- Carries the brush motor of a washing head beside the hood's end cover, and shields the upper pulley.
- Datum: the motor's axis.
- Motor: 1.5 kg, 40 mm pilot, four M5 on a 70 circle at 45 degrees; 6 N m peak.
- Its pulley drives a toothed belt down to the brush, 165 mm below. The belt pulls with up to 314 N.
- Four M5 standoffs, 35 mm long, join the plate to the end cover, at ±33 across and ±44 up. They slide in the cover to tension the belt.
- The pulley's set screw is reached from the side, 10 mm from the plate toward the cover.
- A removable guard covers the lower belt: M4 at ±30 across, 61 below.
- Room: 92 mm wide, 85 above the axis.
- The belt must be fitted and tensioned in view. Wet; 200 a year.

Motor and standoffs share one flat face, so the plate moves with the motor when the belt is tensioned. It is laser-cut from 1.5 mm 5052 and bent three times, so that two sides and a roof shield the pulley. These folds also stiffen the thin face against the belt's 314 N.

The plate is 84 mm wide. The folds are 35 mm deep and end 1.5 mm short of the end cover, so they don't rub when it slides.

The bottom is open, and the plate ends 70 mm below the motor's axis, above the middle of the belt. The rest of the belt is in plain view while it is fitted. Two pressed-in M4 nuts near that edge take the guard. A 5 mm hole in one side lets a key reach the set screw.

The part in build123d (millimetres):

```python
"""Motor plate."""

import math
from build123d import *

THIN = 1.5
MID = 2
CLEAR = {3: 3.4, 4: 4.5, 5: 5.5, 6: 6.6, 10: 10.5}
CLINCH = {4: (5.4, 7.9, 2), 5: (6.4, 8.7, 2), 6: (8.7, 11, 4)}  # hole, body, height
HOOD_X = 565
BRUSH_Z = 70
END_IN = HOOD_X - MID
UNIT_H = 16
BELT_TOOTH = (5, 0.57, 1.9, 1.5, 0.8)
BELT_TEETH = 90
PULLEY_TEETH = 24
PULLEY_W = 18
MOTOR_Z = BRUSH_Z + (BELT_TEETH - PULLEY_TEETH) * BELT_TOOTH[0] / 2
MOTOR_STANDOFF, MOTOR_POSTS, MOTOR_PCD, MOTOR_PILOT = 35, (66, 88), 70, 40
MOTOR_X = END_IN - MOTOR_STANDOFF - THIN
BELT_CASE = (84, 35)
BELT_CASE_Z = (165, 288)
BELT_GUARD_SCREWS = (60, 174)
PULLEY_X = END_IN - UNIT_H - PULLEY_W / 2
X, Y, Z = Vector(1, 0, 0), Vector(0, 1, 0), Vector(0, 0, 1)
SIDES = (1, -1)  # left, right
CUT = Mode.SUBTRACT


def sin(a):
    return math.sin(math.radians(a))


def cos(a):
    return math.cos(math.radians(a))


def tan(a):
    return math.tan(math.radians(a))


def grid(w, h):
    return [(a * w / 2, b * h / 2) for a in SIDES for b in SIDES]


def ring(d, count, start=0):
    return [(d / 2 * cos(start + k * 360 / count), d / 2 * sin(start + k * 360 / count)) for k in range(count)]


def seat(at, way, across=None):
    """The place at a point whose z points along way."""
    return Plane(origin=at, z_dir=way, x_dir=across or (Y if abs(way.X) > 0.9 else X)).location


def back(t, angle=90, radius=None):
    """From a bend's outer corner back to where it starts."""
    return (t + (radius or t)) * tan(abs(angle) / 2)


def sheet(plane, t, outline, rounds=()):
    """A flat of sheet; rounds: (corner's number, radius)."""
    with BuildSketch() as flat:
        Polygon(*outline, align=None)
        for k, r in rounds:
            fillet(flat.vertices().sort_by_distance((*outline[k], 0))[0], r)
    extrude(plane * flat.sketch, amount=t, dir=plane.z_dir)


def flange(base, a, b, t, angle, shape, rounds=(), radius=None):
    """Bends a flange off the edge a-b of the sheet on base, which lies right of that edge; a positive angle folds up.
    shape: the flat's length, or its outline from the middle of the bend's end. Gives the flange's plane."""
    a, b = base.from_local_coords(a), base.from_local_coords(b)
    along, w, middle = (b - a).normalized(), (b - a).length / 2, (a + b) / 2
    hinge = Axis(middle + base.z_dir * (t + (radius or t) if angle > 0 else -(radius or t)), along if angle > 0 else -along)
    end = Face(Wire.make_polygon([a, b, b + base.z_dir * t, a + base.z_dir * t]))
    revolve(end, hinge, abs(angle))
    origin = Vector(Vertex(middle).rotate(hinge, abs(angle)))
    plane = Plane(origin, along, base.z_dir.rotate(Axis((0, 0, 0), along), angle))
    if isinstance(shape, list):
        sheet(plane, t, shape, rounds)
    else:
        sheet(plane, t, [(-w, 0), (w, 0), (w, shape), (-w, shape)], rounds or [(2, 2), (3, 2)])
    return plane


def pierce(spots, way, d, length=None, slot=None, reach=12):
    """Holes through a wall; with length, slots that lie along slot."""
    with BuildSketch() as hole:
        SlotOverall(length, d) if length else Circle(d / 2)
    add([seat(p, way, slot) * extrude(hole.sketch, amount=reach / 2, both=True, mode=Mode.PRIVATE) for p in spots], mode=CUT)


def both(w):
    return (-w / 2, w / 2)


def belt_pan(t, width, deep, shut, mouth):
    """Two sides and one end, from the height at which it is shut to that of its open mouth; the origin lies on the motor's axis."""
    s = 1 if shut > mouth else -1
    x, end, start = s * (width / 2 - back(t)), shut - s * back(t) - MOTOR_Z, mouth - MOTOR_Z
    sheet(Plane.XY, t, [(-x, start), (x, start), (x, end), (-x, end)])
    for a, b in (((2 * s - x, end), (x - 2 * s, end)), ((x, end - 2 * s), (x, start)), ((-x, start), (-x, end - 2 * s))):
        flange(Plane.XY, a, b, t, -90, deep - back(t))


BELT_GUARD_HOLES = [(u, BELT_GUARD_SCREWS[1] - MOTOR_Z, 0) for u in both(BELT_GUARD_SCREWS[0])]

with BuildPart() as part:
    belt_pan(THIN, *BELT_CASE, *BELT_CASE_Z[::-1])
    pierce([(0, 0, 0)], Z, MOTOR_PILOT + 0.3)
    pierce([(u, v, 0) for u, v in grid(*MOTOR_POSTS) + ring(MOTOR_PCD, 4, 45)], Z, CLEAR[5])
    pierce(BELT_GUARD_HOLES, Z, CLINCH[4][0])
    pierce([(-BELT_CASE[0] / 2, 0, MOTOR_X + THIN - PULLEY_X)], X, 5, reach=4)  # for the pulley's set screw

result = part.part
```
